Each front brush half of a pool robot needs a stiff core that carries the soft brush and takes its torque from the wheel. 20,000 are needed yearly.

- The wheel at one end and a cap at the other have spigots 57.9 mm across and 14 mm long, which enter the core and must not come loose. Their shoulders are 154 mm apart.
- The wheel has two opposite keys, 7.8 mm wide and 5.5 mm long from its shoulder, which stand across the core's wall out to radius 32.7 mm.
- The brush is a rubbery sleeve. Its inner ribs lie on a 61.8 mm circle and should be stretched by 1 to 3%.
- A foam float, 58.4 mm across, is pressed inside.
- Torque reaches 4.3 N m.
- The core is flooded with chlorinated water.

Standard PVC pipe fits this almost as it comes. At 63 mm outside it stretches the sleeve by 1.9%, and a 2.5 mm wall leaves a 58 mm bore, which gives the 57.9 mm spigots 0.1 mm for cement. But 2.5 mm is the least wall of such pipe, and it may be up to 0.5 mm thicker. The bore can then be as small as 57 mm, and the spigots would not enter, so both ends must be bored out to 58 mm. PVC bonds well and does not mind chlorine. A moulded tube would need draft along 154 mm, which would spoil the fit at one end.

So the part is sawn to 154 mm, bored to 58 mm for 15 mm at each end, and notched at the wheel's end. One cut across the pipe makes both notches, 8 mm wide and 6 mm deep, which leaves the keys 0.2 mm of side play and 0.5 mm at the bottom.

Even without cement the notches can take the torque: 4,300 / (2 x 30.25) = 71 N each, or about 5 MPa on the wall's edge.

The part in build123d (millimetres):

```python
"""Front tube."""

from build123d import *

TUBE_D, TUBE_WALL, TUBE_X = 63, 2.5, 4  # PVC pipe
KEY_W = 8
KEY_DEPTH = 6
WHEEL_X = 158


def tube_length(step):
    return WHEEL_X - step - TUBE_X


step = 0

with BuildPart() as tube:
    with BuildSketch():
        Circle(TUBE_D / 2)
        Circle(TUBE_D / 2 - TUBE_WALL, mode=Mode.SUBTRACT)
    extrude(amount=tube_length(step))
    with Locations((0, 0, tube_length(step))):
        Box(TUBE_D + 2, KEY_W, 2 * KEY_DEPTH, mode=Mode.SUBTRACT)

result = tube.part
```
